- A fixed upright shaft on which two rockers swing 3.2°, one above the other, each on two ball bearings.
- Datum: top of the aluminium floor, z = 0.
- Floor: 10 mm thick, with a reamed 10 mm bore on the axis and three M4 threads on a 26 mm circle.
- Bearings: bore 8 mm, inner rings 10.6 mm outside. Rings and spacers form one stack from z = 12 to z = 48, which must be clamped endwise and must go on by hand.
- On top: a 1.6 mm washer and an M6 lock nut, 7 mm high.
- Room: the lower rocker's hub, 24 mm across, turns from z = 10.5 upward. A deck closes the space at z = 70.
- Load: up to 30 N sideways from the lower rocker and 21 N from the upper one, both at about z = 30.
- Clean, dry air. The shaft sets where both linkages centre their wafers.
- One per machine, 150 a year.

Everything on this part is round about one axis, so it is turned from stainless 303 in one chucking, which keeps spigot and journal in line. Only the three flange holes are drilled afterwards.

A 10 mm spigot centres the shaft in the floor. The 36 mm flange holds it upright with three M4 screws. Flange and screw heads together are 4 + 4 = 8 mm high, 2.5 mm below the turning hub.

A shoulder 10.5 mm across carries the stack at z = 12. It is just smaller than the 10.6 mm inner rings, so it can't rub on the outer ones.

The journal is 7.99 mm, so the bearings slide on by hand. It ends at z = 47.5, 0.5 mm short of the stack; otherwise the nut would tighten on the shaft and leave the rings loose.

The rockers' 30 N and 21 N both act about 18 mm above the shoulder. In an 8 mm journal that gives (30 + 21) x 18/50 = 18 MPa, far below what the steel bears.

The M6 stud is 11 mm long, enough for washer and nut.

The part in CadQuery (millimetres):

```python
"""Rocker shaft."""

import cadquery as cq

PITCH = {2: 0.4, 2.5: 0.45, 3: 0.5, 4: 0.7, 5: 0.8, 6: 1, 8: 1.25}
CLEAR = {2: 2.4, 2.5: 2.9, 3: 3.4, 4: 4.5, 5: 5.5}
JOURNAL_PLAY = 0.01
LEAD_IN = 0.3
BASE_T = 10
FLOOR_T = 10
FLOOR_Z = BASE_T + FLOOR_T
SPIGOT_L = 5
SPIGOT_PLAY = 0.03
GUIDE_H = 16
RAIL_SEAT = 1
SLIDE_T = 9
RAIL_Z = FLOOR_Z - RAIL_SEAT
SLIDE_Z = RAIL_Z + GUIDE_H
SLIDE_TOP = SLIDE_Z + SLIDE_T
LINK_Z = 49
LARGE_BEARING = (8, 10.6, 16, 5)
HUB_H = 12
ROCKER_Z = SLIDE_TOP - HUB_H
HUB_SPACER_T = HUB_H - 2 * LARGE_BEARING[3]
SHAFT_TOP, SHAFT_DRAW = 2 * LINK_Z - ROCKER_Z + HUB_SPACER_T, 0.5  # the journal ends short of the stack, so that the nut clamps the inner rings
SHAFT_FLANGE, SHAFT_FLANGE_T, SHAFT_SPIGOT, SHAFT_SHOULDER, SHAFT_SCREW_R, SHAFT_STUD_L = 36, 4, 10, 10.5, 13, 11


def thread_end(size, length):
    """The profile of a shank that hangs from z = 0."""
    return [(0, -length), (0.38 * size, -length), (size / 2, 0.12 * size - length), (size / 2, 0)]


def stud_end(size, length):
    """The same, with a DIN 76 thread relief under its shoulder."""
    root, relief = size / 2 - 0.8 * PITCH[size], 3 * PITCH[size]
    return [*thread_end(size, length)[:3], (size / 2, -relief), (root, -relief), (root, 0)]


def spigot_end(bore):
    """The profile of a spigot that hangs from z = 0."""
    radius = (bore - SPIGOT_PLAY) / 2
    return [(0, -SPIGOT_L), (radius - 0.5, -SPIGOT_L), (radius, 0.5 - SPIGOT_L), (radius, 0)]


flange, shoulder, journal = SHAFT_FLANGE / 2, SHAFT_SHOULDER / 2, (LARGE_BEARING[0] - JOURNAL_PLAY) / 2
low, high = ROCKER_Z - FLOOR_Z, SHAFT_TOP - FLOOR_Z - SHAFT_DRAW
stud = [(radius, high - z) for radius, z in reversed(stud_end(6, SHAFT_STUD_L))]  # M6
profile = [
    *spigot_end(SHAFT_SPIGOT),
    (flange, 0),
    (flange, SHAFT_FLANGE_T),
    (shoulder, SHAFT_FLANGE_T),
    (shoulder, low),
    (journal, low),
    (journal, high - LEAD_IN),
    (journal - LEAD_IN, high),
    *stud,
]

shaft = cq.Workplane("XZ").polyline(profile).close().revolve(360, (0, 0), (0, 1))
screw_holes = (
    cq.Workplane("XY")
    .polarArray(SHAFT_SCREW_R, 90, 360, 3)
    .circle(CLEAR[4] / 2)
    .extrude(SHAFT_FLANGE_T)
)

result = shaft.cut(screw_holes)
```
